- One ring of a stacked, grease-filled drum, Ø100 outside, that carries a robot's tool flange. Datum: joint with the ring behind, z 0; z points to the tool.
- Behind: bore Ø80 with an O-ring step at its mouth.
- Inside: crossed roller bearing 50 x 80 x 13, from z 13 to 26. Its outer ring is split and must be clamped endwise; it is about 7 mm thick.
- In front: a clamping ring with its face at z 24 and a Ø80 recess that ends on the bearing at z 26. This joint is sealed by an O-ring of 1 mm cord.
- A hub turns inside: Ø58 from z 10.6 to the bearing at z 13, and Ø50 within the bearing.
- Four M5 screws run through the whole stack on a 90 mm circle.
- The bearing is greased from outside, at mid-height.
- Load: 6 kg tool, 21 N m peak. Spatter and dust outside. 400 a year.

What matters is that the screws squeeze the bearing and not the joint. The ring therefore ends at z 23.8, and the clamping ring in front meets the bearing while a 0.2 mm gap is still open. The O-ring step at the mouth of the bore allows for that gap, so its 1 mm cord is still squeezed.

It is turned from 6061 in two chuckings and then drilled. The bearing sits in a Ø80 bore against a shoulder whose opening is 70 mm. That supports 5 of the outer ring's 7 mm and leaves 6 mm round the turning hub. A spigot 3 mm long, with 0.02 mm of radial play, centres the ring in the one behind and closes that O-ring's step.

The M5 holes lie midway between bearing bore and outside, with 2.25 mm of wall on either side, and just under 1 mm beside the O-ring step. An M4 thread runs in radially at z 19.5, the middle of the bearing, for grease; a screw closes it.

CAD program (FreeCAD, mm):

```python
"""Bearing ring. The joint with the ring behind, the brief's z 0, lies at z 89 here; z points to the tool."""

import math
import FreeCAD as App
import Part
from FreeCAD import Vector

EDGE = 0.5
SQUEEZED, SPREAD = 0.8, 1.35  # depth and width of an O-ring's groove, in cords
CLEAR = {3: 3.4, 4: 4.5, 5: 5.5, 6: 6.6, 8: 9, 10: 11}


def polar(r, angle):
    return r * math.cos(math.radians(angle)), r * math.sin(math.radians(angle))


def circle(r, count, start=0):
    return [polar(r, start + 360 * k / count) for k in range(count)]


def turned(profile):
    """Revolves (radius, height) points about Z."""
    points = [Vector(r, 0, z) for r, z in profile]
    face = Part.Face(Part.makePolygon(points + points[:1]))
    return face.revolve(Vector(0, 0, 0), Vector(0, 0, 1), 360)


def broken(profile, size=EDGE):
    """A turned profile, listed counterclockwise, with its square outside corners chamfered."""
    out, count = [], len(profile)
    for k, p in enumerate(profile):
        a, b = (Vector(*profile[(k + i) % count], 0) - Vector(*p, 0) for i in (-1, 1))
        if b.cross(a).z > 0.9 * a.Length * b.Length:
            cut = min(size, 0.4 * a.Length, 0.4 * b.Length)
            out += [(p[0] + cut * v.x / v.Length, p[1] + cut * v.y / v.Length) for v in (a, b)]
        else:
            out.append(p)
    return out


def o_ring_seat(bore, cord, face, way, gap=0):
    """A step for an O-ring in the mouth of a bore that runs that way, from the bore out to the face; gap: between the two faces."""
    r, floor, wall, edge = bore / 2, face + way * (SQUEEZED * cord - gap), bore / 2 + SPREAD * cord, cord / 10
    return [(r, floor + way * edge), (r + edge, floor), (wall, floor), (wall, face + way * edge), (wall + edge, face)]


DRUM_R = 50
DRUM_Z = (62, 74, 89, 113, 119, 126, 134)
DRUM_BOLTS = circle(45, 4, 45)
TWIST_BEARING_Z = (102, 115)
TWIST_BEARING_R = (25, 40)
DRUM_CORD = 1
DRUM_SPIGOT_D = 80
CLAMP_GAP = 0.2
DRUM_SPIGOT_R = DRUM_SPIGOT_D / 2 - 0.02
BEARING_RING = broken([(35, DRUM_Z[2] - 3), (DRUM_SPIGOT_R, DRUM_Z[2] - 3), (DRUM_SPIGOT_R, DRUM_Z[2]), (DRUM_R, DRUM_Z[2]), (DRUM_R, DRUM_Z[3] - CLAMP_GAP),
                       *o_ring_seat(2 * TWIST_BEARING_R[1], DRUM_CORD, DRUM_Z[3] - CLAMP_GAP, -1, CLAMP_GAP)[::-1], (TWIST_BEARING_R[1], TWIST_BEARING_Z[0]), (35, TWIST_BEARING_Z[0])])
DRUM_RING_HOLES = [Part.makeCylinder(CLEAR[5] / 2, DRUM_Z[3] - DRUM_Z[2] + 2, Vector(x, y, DRUM_Z[2] - 1)) for x, y in DRUM_BOLTS]
GREASE_HOLE = Part.makeCylinder(4 / 2, DRUM_R - TWIST_BEARING_R[1] + 2, Vector(TWIST_BEARING_R[1] - 1, 0, 108.5), Vector(1, 0, 0))

result = turned(BEARING_RING).cut([*DRUM_RING_HOLES, GREASE_HOLE])
Part.show(result)
```
